- Locks a slide-in power supply in its bay; a thumb pushes it left to release.
- Datum: x from left, y back from front face, z up.
- Right wall: x 67.4 to 68, with 3 mm rivets at y 54 and 64, z 29.8. Its top corner is slotted from y 6.6 to 16.2, above z 36.8. Roof: z 39.4.
- Bay window: needs a catch 2 to 3 mm outside the wall, held at y 7. The bay's edge must push it in on insertion.
- Front wall: notch right of x 53.5, above z 36.6.
- Inlet rim: top z 32.1, 2.5 proud.
- Cord plug: 19 to 22 wide about x 55.4, up to z 28; must block release.
- Thumb cap: socket 5.05 × 1.05, 10 deep, mouth at x 58.8, y −16.5, z 34.5, with a catch window in its left side.
- Thumb force 5 to 20 N. No pre-hardened strip.
- 200,000 a year.

Lock, spring and release can be one strip. I stamp it from soft 420 stainless, 0.8 mm thick, with 1.2 mm bend radii, and harden it to 45 HRC.

The leaf lies on the wall at its rivets, then steps 0.7 mm inward. A 16 mm high section bends over some 22 mm, so about 6 N at the cap brings the hook flush. At the notch's end, after 3.6 mm, it takes 8 N. The stress beside the first rivet is then about 500 MPa, where soft steel would take a set.

The top flange carries the hook, 2.3 mm proud, with a square front face and a ramp behind. In front of the wall the flange cranks down to z = 34.1, 2 mm over the inlet's rim, and ends in a barbed tongue for the cap.

A finger hangs to z = 25 beside the plug. A 19 mm plug stops it after 1.5 mm, with about 1.4 mm of hook still out.

CAD program (CadQuery, mm):

```python
"""Latch."""

import math

import cadquery as cq

WIDTH = 68
T, COVER_T = 0.8, 0.6  # sheet of the latch; of the right wall
RIGHT = WIDTH - COVER_T
RELIEF = 1.2
RIVET_HOLE = 3.2
LATCH_RIVETS = ((54, 29.8), (64, 29.8))
PLATE_Z, SHELF_Z, PLATE_X, PLATE_W = 37.6, 34.1, 57.1, 9.3
LATCH_R = 1.2  # inside radius of its bends
HOOK_Y, HOOK_L, HOOK_OUT = 7, 8.5, 2.3
CRANK_Y, FINGER_X, FINGER_Y, FINGER_W, FINGER_Z = -2.2, 67.2, -10.8, 5.7, 25
LEAF_Y = (17, 32, 46, 50, 68.5)  # nose, flange's end, joggle's ends, tail
LEAF_LOW, LEAF_Z, LEAF_H, JOGGLE = 20, 25.4, 10.6, 0.7
TONGUE_W = 4.8
TONGUE_L = 9.5
BARB = 0.6
BARB_Y = 4.5
CAP_X = 58.8
CAP_Y = FINGER_Y - FINGER_W


def bend(start, end, corner, t=T, r=LATCH_R):
    """A right-angle bend about the axis from start to end; corner points to its outside."""
    axis = cq.Vector(*end) - cq.Vector(*start)
    a, b = r * math.sqrt(0.5), (r + t) * math.sqrt(0.5)
    return (
        cq.Workplane(cq.Plane(start, corner, axis))
        .moveTo(a, -a)
        .lineTo(b, -b)
        .threePointArc((r + t, 0), (b, b))
        .lineTo(a, a)
        .threePointArc((r, 0), (a, -a))
        .close()
        .extrude(axis.Length)
    )


nose, heel, jog0, jog1, tail = LEAF_Y
face, outer = RIGHT - JOGGLE, LATCH_R + T
fold_x, fold_z = face - outer, PLATE_Z - LATCH_R
x0, x1, tip = PLATE_X, PLATE_X + PLATE_W, WIDTH + HOOK_OUT
web_y = CRANK_Y - outer
shelf_y, web_z = web_y - LATCH_R, SHELF_Z + outer
finger_x, finger_z = FINGER_X - outer, SHELF_Z - LATCH_R
t0, t1 = CAP_X - TONGUE_W / 2, CAP_X + TONGUE_W / 2

# the leaf, joggled off the wall
miter = T * math.tan(math.atan2(JOGGLE, jog1 - jog0) / 2)
near = cq.selectors.NearestToPointSelector
leaf = (
    cq.Workplane("XY")
    .polyline([(face, nose), (face, jog0), (RIGHT, jog1), (RIGHT, tail),
               (RIGHT - T, tail), (RIGHT - T, jog1 + miter), (face - T, jog0 + miter), (face - T, nose)])
    .close()
    .extrude(fold_z)
    .edges(near((face, jog0, fold_z / 2)) + near((RIGHT, jog1, fold_z / 2)))
    .fillet(outer)
    .edges(near((face - T, jog0 + miter, fold_z / 2)))
    .fillet(outer + T)
    .edges(near((RIGHT - T, jog1 + miter, fold_z / 2)))
    .fillet(outer - T)
)
side = (
    cq.Workplane("YZ", origin=(WIDTH, 0, 0))
    .polyline([(nose, fold_z), (nose, LEAF_Z + 4), (heel, LEAF_LOW), (jog1 + 3, LEAF_LOW), (jog1 + 6, LEAF_Z), (tail, LEAF_Z),
               (tail, LEAF_Z + LEAF_H), (heel + 2, LEAF_Z + LEAF_H), (heel, fold_z)])
    .close()
    .extrude(-5)
    .edges("|X")
    .filter(lambda e: e.Center().z < fold_z - 0.1)
    .fillet(1)
)
rivets = cq.Workplane("YZ", origin=(WIDTH, 0, 0)).pushPoints(LATCH_RIVETS).circle(RIVET_HOLE / 2).extrude(-5)
leaf = leaf.intersect(side).cut(rivets)

# top flange with the hook; its shoulder rests on the wall
plate = (
    cq.Workplane("XY", origin=(0, 0, PLATE_Z))
    .polyline([(x0, CRANK_Y), (x1, CRANK_Y), (x1, 1.5), (RIGHT, 2.5), (RIGHT, HOOK_Y), (tip, HOOK_Y), (tip, HOOK_Y + 1.5),
               (RIGHT, HOOK_Y + HOOK_L), (fold_x - 0.5, HOOK_Y + HOOK_L), (fold_x - 0.5, nose), (fold_x, nose), (fold_x, heel),
               (fold_x - 1.5, heel), (x0, nose - 4)])
    .close()
    .extrude(T)
    .edges("|Z and >X")
    .fillet(0.5)
)

# crank
web = cq.Workplane("XY", origin=(x0, web_y, web_z)).box(PLATE_W, T, fold_z - web_z, centered=False)

# shelf and barbed tongue
shelf = (
    cq.Workplane("XY", origin=(0, 0, SHELF_Z))
    .polyline([(x0, shelf_y), (x0, FINGER_Y), (t0 - 1, CAP_Y + 2), (t0 - 1, CAP_Y), (t0, CAP_Y), (t0, CAP_Y - BARB_Y),
               (t0 - BARB, CAP_Y - BARB_Y), (t0 + 0.6, CAP_Y - TONGUE_L), (t1 - 0.6, CAP_Y - TONGUE_L), (t1, CAP_Y - TONGUE_L + 2),
               (t1, CAP_Y), (finger_x, CAP_Y), (finger_x, FINGER_Y), (finger_x - 0.5, FINGER_Y), (finger_x - 0.5, FINGER_Y + RELIEF),
               (x1, FINGER_Y + 2 * RELIEF), (x1, shelf_y)])
    .close()
    .extrude(T)
)

# hangs beside the plug; one 19 to 22 wide blocks the release
finger = (
    cq.Workplane("XY", origin=(FINGER_X - T, CAP_Y, FINGER_Z))
    .box(T, FINGER_W, finger_z - FINGER_Z, centered=False)
    .edges("|X and <Z")
    .fillet(2.5)
)

result = (
    leaf
    .union(bend((fold_x, nose, fold_z), (fold_x, heel, fold_z), (1, 0, 1)))
    .union(plate)
    .union(bend((x0, CRANK_Y, fold_z), (x1, CRANK_Y, fold_z), (0, -1, 1)))
    .union(web)
    .union(bend((x0, shelf_y, web_z), (x1, shelf_y, web_z), (0, 1, -1)))
    .union(shelf)
    .union(bend((finger_x, CAP_Y, finger_z), (finger_x, FINGER_Y, finger_z), (1, 0, 1)))
    .union(finger)
)
```
